- Encloses the front and both sides of a lifting column that patients and staff touch; 60 a year.
- Datum: the uprights' centreline, at the frame's underside. "Ahead" is toward the patient; sizes in mm.
- Uprights: 50 square, outer faces at ±208.5. M4 threads in each side: 15 ahead at heights 1,191 and 1,362; 9 behind at 150, 650, 1,191 and 1,362.
- Caps close the ends at heights 0 and 1,433.5; a removable panel closes the rear, 25 behind.
- Two lift arms, 30 wide and 40 high, pass out in front at ±157. Their centres travel from 356 to 981.
- Brush strips, 4 thick and glued inside the front, close the openings round the arms.
- Moving parts inside reach 133 ahead, and the lift's fixed case 137.
- Square 50 tubes pass out of both sides on the centreline, at heights 25 and 1,083.
- Left side: a 20 socket, 55 ahead at 1,170. Right side: an M8 socket, 48 ahead at 1,170, and a lowering key, 109 ahead at 90.

The skin carries no load; it keeps hands off the lift. One sheet folded to a U covers three sides without a seam and can slide on from the front, over the arms. I use 1.52 mm 5052 aluminium, which folds well, with a 2 mm inside bend, and powder coat it. The left socket's hole is cut at 20.4 mm, and the coat closes it to about 20.2 mm. Cut at 20.0 mm, the size of the socket's thread, it would close to about 19.8 mm, and the socket would not go in.

The shell is 420 mm wide and 170 mm deep, which leaves about 5 mm ahead of the moving parts and 1.5 mm ahead of the lift's case. Two slots, 36 mm wide, run from 285 to 1,055 mm. They give each arm 3 mm at its sides, 51 mm below its lowest place and 54 mm above its highest. A finger pushed through the brushes needs 25 mm at the ends, or it is crushed there; slots from 325 to 1,010 mm would leave only 11 mm and 9 mm. Inside, each arm has gussets that widen it toward the lift, and the finger must clear these too: they stop 30 mm from the slots' ends, where slots from 300 to 1,040 mm would leave 23 mm. The brush strips must be 780 mm long, to lap each end by 5 mm, and I ask that of their designer. The notches for the side tubes are open at the rear, so the shell slips past them.

Slots, notches, rear edges and the key's hole get a 0.4 mm edge break, because hands reach them. At 1,433 mm the piece is too long for the mill, so this is done by abrasive belt.

The model, in build123d:

```python
"""Column shell. Slots, notches, the key's hole and the rear edges are broken; both ends lie under the caps.

The origin is in the middle of the front face, at the frame's underside. X points rearward, with the uprights' centreline at X = 140, and Y to the patient's right.
The constants are places in the whole product, where that centreline is at x = 1035 and the frame's underside at z = 110.
"""

import math
from build123d import *

SIDES = {"left": -1, "right": 1}
EDGE_BREAK = 0.4  # on the cut edges that a hand meets, where the piece is too long to tumble
BEAM_Z = 110
SPINE, SPINE_X = 50, 1035  # square tube of the column's ladder
COLUMN_X, COLUMN_HALF, COLUMN_TOP, SKIN, SKIN_R = (895, 1065), 210, 1545, 1.52, 2
COLUMN_L = COLUMN_TOP - SKIN - BEAM_Z
TIE_Z = 1193
SLOT_W, SLOT_Z = 36, (395, 1165)  # the ends leave a finger 25 beside the arms and their gussets
CRANK_Z, CRANK_HOLE = 200, 10  # a hexagon key lets the lift down without power
PORT_X, PORT_Z, PORT_D = 980, 1280, 20
PORT_ROOM = 0.4  # the socket's thread is as wide as PORT_D, and powder coat closes the hole by 0.2
RAIL_SOCKET_AT = (987, PORT_Z)
SIDE_SCREWS = [(x, z) for x in (1020, 1044) for z in (1472, 1301)] + [(1044, 760), (1044, 260)]  # the lower two
JACK_HOLE = 8.2
ACTUATOR_X = 926
ARM_Y = 157
CLEAR = {3: 3.4, 4: 4.5, 5: 5.5, 6: 6.6, 8: 9}  # ISO 273 medium
ADD = Mode.ADD
CUT = Mode.SUBTRACT


def shifted(points, du, dv):
    return [(u + du, v + dv) for u, v in points]


def both(points):
    """The points and their mirror images in the first axis, in order round an outline."""
    return [*points, *[(p[0], -p[1], *p[2:]) for p in reversed(points)]]


def facing(point, way, x_dir=None):
    return Location(Plane(origin=point, x_dir=x_dir, z_dir=way) if x_dir else Plane(origin=point, z_dir=way))


def spot(axis, level, uv):
    return {"X": (level, *uv), "Y": (uv[0], level, uv[1]), "Z": (*uv, level)}[axis]


def rods(d, span, at=((0, 0),), axis="Z", mode=ADD):
    with Locations(*[facing(spot(axis, sum(span) / 2, p), spot(axis, 1, (0, 0))) for p in at]):
        Cylinder(d / 2, abs(span[1] - span[0]), mode=mode)


def holes(d, span, at=((0, 0),), axis="Z"):
    rods(d, span, at, axis, CUT)


def prism(sketch, span, axis="Z", mode=ADD):
    plane = {"X": Plane.YZ.offset(min(span)), "Y": Plane.XZ.offset(-max(span)), "Z": Plane.XY.offset(min(span))}[axis]
    extrude(plane * sketch, abs(span[1] - span[0]), dir=plane.z_dir, mode=mode)


def rounding(before, corner, after, r):
    """Start, middle and end of the arc that rounds a corner."""
    c = Vector(*corner[:2])
    a, b = (Vector(*before[:2]) - c).normalized(), (Vector(*after[:2]) - c).normalized()
    half = math.radians(a.get_angle(b)) / 2
    return c + a * r / math.tan(half), c + (a + b).normalized() * (r / math.sin(half) - r), c + b * r / math.tan(half)


def outline(corners):
    """A closed sketch through corners (u, v), or (u, v, radius) where they are rounded."""
    arcs = [rounding(corners[k - 1], c, corners[(k + 1) % len(corners)], c[2]) if len(c) > 2 else (Vector(*c),) for k, c in enumerate(corners)]
    with BuildSketch() as sketch:
        with BuildLine():
            for before, arc in zip(arcs[-1:] + arcs, arcs):
                if (before[-1] - arc[0]).length > 1e-6:
                    Line(before[-1], arc[0])
                if len(arc) > 1:
                    ThreePointArc(*arc)
        make_face()
    return sketch.sketch


def panel(u, v, r):
    return outline([(u[0], v[0], r), (u[1], v[0], r), (u[1], v[1], r), (u[0], v[1], r)])


def pad(w, h, r):
    return panel((-w / 2, w / 2), (-h / 2, h / 2), r)


def strip(course, t):
    """Section of bent sheet. course: the corners of its middle line, (u, v, inside radius) at each bend."""
    points = [Vector(*c[:2]) for c in course]
    ways = [(b - a).normalized() for a, b in zip(points, points[1:])]
    edges = {1: [], -1: []}
    for point, corner, a, b in zip(points, course, ways[:1] + ways, ways + ways[-1:]):
        mitre = Vector(0, 0, 1).cross(a + b) / (1 + a.dot(b))
        for side, edge in edges.items():
            p = point + mitre * side * t / 2
            edge.append((p.X, p.Y, *[r + t * (a.cross(b).Z * side < 0) for r in corner[2:]]))
    return outline(edges[-1] + edges[1][::-1])


def about(size):
    return -size / 2, size / 2


SHELL_COURSE = both([(COLUMN_X[1] - COLUMN_X[0], SKIN / 2 - COLUMN_HALF), (SKIN / 2, SKIN / 2 - COLUMN_HALF, SKIN_R)])


def folded_shell():
    """The column's shell as it leaves the brake."""
    with BuildPart() as p:
        across, x0 = about(3 * COLUMN_HALF), COLUMN_X[0]
        prism(strip(SHELL_COURSE, SKIN), (0, COLUMN_L))
        for side in SIDES.values():
            prism(Pos(side * ARM_Y, -BEAM_Z) * panel(about(SLOT_W), SLOT_Z, 8), (0, SKIN), "X", CUT)
        for z in (SPINE / 2, TIE_Z - BEAM_Z):  # notches round the crossmember and the ties
            prism(Pos(SPINE_X - x0 + 5, z) * pad(SPINE + 24, SPINE + 10, 4), across, "Y", CUT)
        holes(CLEAR[4], across, shifted(SIDE_SCREWS, -x0, -BEAM_Z), "Y")
        holes(PORT_D + PORT_ROOM, (-COLUMN_HALF, 0), [(PORT_X - x0, PORT_Z - BEAM_Z)], "Y")
        holes(CRANK_HOLE, (0, COLUMN_HALF), [(ACTUATOR_X - x0, CRANK_Z - BEAM_Z)], "Y")
        holes(JACK_HOLE, (0, COLUMN_HALF), shifted([RAIL_SOCKET_AT], -x0, -BEAM_Z), "Y")
    return p.part


with BuildPart() as p:
    add(folded_shell())
    front, (left, *_, right) = p.faces().sort_by(Axis.X)[0], p.faces().sort_by(Axis.Y)
    rims = {e for wire in front.inner_wires() for e in wire.edges()}
    rims |= {e for side in (left, right) for e in side.outer_wire().edges() if e.center().X > SPINE and SKIN < e.center().Z < COLUMN_L - SKIN}
    rims |= {e for e in right.edges().filter_by(GeomType.CIRCLE) if math.isclose(e.radius, CRANK_HOLE / 2)}
    rims |= set(p.edges().filter_by(Axis.Z).group_by(Axis.X)[-1])
    chamfer([e for e in p.edges() if e in rims], EDGE_BREAK)

result = p.part
```
